Inside a robot's turning column a bundle of wires, 23 mm across, rises through a 44 mm hole on the turning axis and twists by 165° either way. This part holds the clamp that ends the twist. All sizes run from the axis and from the flat casting face round the hole. The clamp grips the bundle 212 mm above the face and 28 mm ahead of the axis; its foot lies 18 mm further forward and takes two M5 screws, 17 mm to either side. The casting offers two M6 threads, 96 mm ahead of the axis and 13 mm to either side. From 90 mm up, other castings begin 57 mm ahead of the axis. Expect a fore-and-aft pull of 30 N at the clamp, and leads that lie against the part's edges. 300 are needed a year.

The clamp's foot must sit 28 + 18 = 46 mm ahead of the axis and the castings begin at 57, so the upright has 11 mm to stand in. A flat strip of 4 mm steel fits with 7 mm to spare. Bent once, it gives its own foot, which points forward, away from the hole, to the M6 threads. Laser cutting and one bend need no tooling.

The strip is 48 mm wide, which leaves 4 mm of metal outside the clamp's holes. The upright is 222 mm high, 10 mm above the clamp's screws. A pull of 30 N at 212 mm gives 6.4 N m. At the row of M6 holes, the weakest section, that is 6,360 / (34.8 x 4² / 6) = 69 MPa, well under the 235 of S235. The bend's inner radius equals the thickness. The bent piece is tumbled, because leads lie on its edges, and zinc-plated.

CAD program (FreeCAD, mm):

```python
"""Harness post. x runs forward from the upright's rear face, 46 mm ahead of the turning axis; z = 0 is the casting face."""

import math

import FreeCAD as App
import Part
from FreeCAD import Vector

UP = Vector(0, 0, 1)
FRONT = Vector(1, 0, 0)
CLEAR = {3: 3.4, 4: 4.5, 5: 5.5, 6: 6.6, 8: 9, 10: 11, 12: 13.5, 14: 15.5, 16: 18}

POST_W = 48
POST_H = 222
POST_FOOT = 62
POST_SCREWS = [(50, 13), (50, -13)]
J1_CLAMP_Z = 212
CLAMP_SCREWS = [(0, 17), (0, -17)]  # z from J1_CLAMP_Z, y
PLATE_T = 4


def holes(shape, points, d, depth, direction):
    """Plain holes, cut by the laser."""
    return shape.cut([Part.makeCylinder(d / 2, depth, point, direction) for point in points])


def section_point(x, z):
    return Vector(x, -POST_W / 2, z)


def bend(r, start, end):
    """A quarter arc of the bend, about the centre that its inside and outside share."""
    c = 2 * PLATE_T
    m = c - r * math.sqrt(0.5)
    return Part.Arc(section_point(*start), section_point(m, m), section_point(*end)).toShape()


bend_end = 2 * PLATE_T
foot = Part.makePolygon([section_point(x, z) for x, z in (
    (bend_end, 0), (POST_FOOT, 0), (POST_FOOT, PLATE_T), (bend_end, PLATE_T))])
upright = Part.makePolygon([section_point(x, z) for x, z in (
    (PLATE_T, bend_end), (PLATE_T, POST_H), (0, POST_H), (0, bend_end))])
inside = bend(PLATE_T, (bend_end, PLATE_T), (PLATE_T, bend_end))
outside = bend(2 * PLATE_T, (0, bend_end), (bend_end, 0))
section = Part.Wire(foot.Edges + [inside] + upright.Edges + [outside])

post = Part.Face(section).extrude(Vector(0, POST_W, 0))
post = holes(post, [Vector(x, y, 0) for x, y in POST_SCREWS], CLEAR[6], PLATE_T, UP)
post = holes(post, [Vector(0, y, J1_CLAMP_Z + z) for z, y in CLAMP_SCREWS], CLEAR[5], PLATE_T, FRONT)

result = post
Part.show(result)
```
